Turning a finger knob on a sealed optic must push an internal cell sideways by up to 0.5 mm each way, one turn either side of the middle. This is the screw that does it; with two adjusters per product, the yearly need is 3,000. Taking the bush's seat on the housing as zero and outward as positive, the cell's flat lies at -9.5 at mid-travel and presses back with 23 N. It tilts up to 1.4 degrees. The bush has a 6 × 0.5 thread from -5.4 to -0.2, then a smooth 6.8 mm bore to 3.0. An O-ring of 5 mm bore and 1 mm cord must seal there. A DIN 6799 clip, size 3.2, stops outward travel against the bush's lower end. The knob has a socket 5.05 mm across flats from 4.5 to 6.5, and its M2.5 screw reaches down to 0.9.

One turn has to give 0.5 mm, so the thread is 6 × 0.5. I turn the screw from brass C360, which cuts fine threads cleanly and leaves a smooth seal groove, and leave it uncoated.

- The tip ends in a 1.2 mm flat with a blunt cone behind it. The cone slopes about 18 degrees, far more than the cell's tilt, so contact stays near the centre.
- The clip groove puts the clip's outer face at -5.9, giving 0.5 mm before the clip meets the bush. The stem is 5 mm, the thickest this clip takes, which backs it best.
- A 6.7 mm land runs in the bush's bore. Its 5.2 mm groove leaves the cord 0.8 mm, a 20% squeeze, whose drag also holds the setting.
- Two flats, 5 mm apart and 2.2 mm long, drive the screw from the knob.
- The M2.5 hole is blind, so it opens no leak.

The part in OpenSCAD (millimetres):

```openscad
// Adjusting screw.

$fn = 96;

TURRET_H = 19.5;
NOSE_FLAT = 10;
ADJUST_TRAVEL = 0.5;
BUSH_BORE = 6.8;
BUSH_THREAD_LO = -5.4;
ADJUSTER_TIP = NOSE_FLAT - TURRET_H;
ADJUSTER_TOP = 6.5;
ADJUSTER_AF = 5;
ADJUSTER_STEM = 5;
KEYED = 2;
CLIP_T = 0.6;
CLIP_Z = BUSH_THREAD_LO - ADJUST_TRAVEL;
// grooves: diameter, low end, high end
CLIP_GROOVE = [3.2, CLIP_Z - CLIP_T, CLIP_Z + 0.05];
ADJUSTER_RELIEF = [5.2, -0.7, 0.5];
ADJUSTER_SEAL = [5.2, 1.2, 2.6];
ADJUSTER_THREAD_D = 6;
ADJUSTER_THREAD_LO = -5;
ADJUSTER_TAP_D = 2.5;
ADJUSTER_TAP_LO = 0.2;
ADJUSTER_CORE = 2.05;
ADJUSTER_OUT = [
    [1.2, ADJUSTER_TIP],
    [ADJUSTER_STEM, ADJUSTER_TIP + 0.6],
    [ADJUSTER_STEM, ADJUSTER_THREAD_LO],
    [ADJUSTER_THREAD_D, ADJUSTER_THREAD_LO + 0.5],
    [ADJUSTER_THREAD_D, ADJUSTER_RELIEF[2]],
    [BUSH_BORE - 0.1, ADJUSTER_RELIEF[2]],
    [BUSH_BORE - 0.1, ADJUSTER_TOP - 0.2],
    [BUSH_BORE - 0.5, ADJUSTER_TOP]
];
eps = 0.01;

module profile() {
    difference() {
        polygon([
            [0, ADJUSTER_TIP],
            for (p = ADJUSTER_OUT) [p[0] / 2, p[1]],
            [0, ADJUSTER_TOP]
        ]);
        for (g = [CLIP_GROOVE, ADJUSTER_RELIEF, ADJUSTER_SEAL])
            translate([g[0] / 2, g[1]])
                square([BUSH_BORE, g[2] - g[1]]);
    }
}

// blind hole from the top face
module hole(d, depth) {
    translate([0, 0, ADJUSTER_TOP - depth])
        cylinder(d = d, h = depth + eps);
}

module screw() {
    difference() {
        rotate_extrude() profile();

        hole(ADJUSTER_TAP_D, ADJUSTER_TOP - ADJUSTER_TAP_LO);
        hole(ADJUSTER_CORE, ADJUSTER_TOP - ADJUSTER_TAP_LO + 0.7);

        // flats that drive it
        for (side = [-1, 1])
            translate([0, side * (ADJUSTER_AF + 2) / 2, ADJUSTER_TOP - (KEYED + 0.2)])
                linear_extrude(KEYED + 0.2 + eps)
                    square([BUSH_BORE, 2], center = true);
    }
}

screw();
```
